Two upright side plates of a cable winch, each 10 mm thick, are held parallel with 256 mm between their inner faces by three of these, at 6.6 mm holes in the plates. One of the three also guides the carriage that lays the cable: a nylon part with a 12.5 mm bore that slides nearly the whole length and leans on it with up to 30 N. The cabinet round the winch is damp at times, nobody oils it, and 240 pieces a year are needed.

Bright stainless bar of 12 mm is already round and smooth enough for nylon to slide on, and it doesn't rust when dry of oil. So the outside stays as bought, and only the ends are worked: faced to 256 mm, chamfered, and tapped M6.

The faced ends do the real work. They set the distance between the plates and hold them square, so a shoulder or a nut inside isn't needed. The thread is 14 mm deep in an 18 mm hole; a 20 mm screw through the plate uses 10 mm of it.

For the sliding bar, 30 N at mid-span bends it by 30 × 256³ / (48 × 193,000 × 1018) = 0.05 mm, far less than the carriage's half millimetre of play. Nothing slides on the other two bars, but I make all three alike, so that none can be fitted in the wrong place.

CAD program (CadQuery, mm):

```python
"""Tie bar."""

import cadquery as cq

FRAME_X = 128
TIE_BAR_D = 12
PITCH = {2.5: 0.45, 3: 0.5, 4: 0.7, 5: 0.8, 6: 1, 8: 1.25, 10: 1.5}
BAR_THREAD = 14
BAR_DRILL = 18


def tapped_ends(bar, d):
    """A tapped hole in each end of a bar that stands on z = 0."""
    for end in ("<Z", ">Z"):
        bar = (
            bar.faces(end)
            .workplane(origin=(0, 0, 0))
            .cboreHole(d - PITCH[d], d, BAR_THREAD, depth=BAR_DRILL)
        )
    return bar


def make_tie_bar():
    bar = (
        cq.Workplane("XY")
        .circle(TIE_BAR_D / 2)
        .extrude(2 * FRAME_X)
        .faces("<Z or >Z")
        .chamfer(0.5)
    )
    return tapped_ends(bar, 6)


result = make_tie_bar()
```
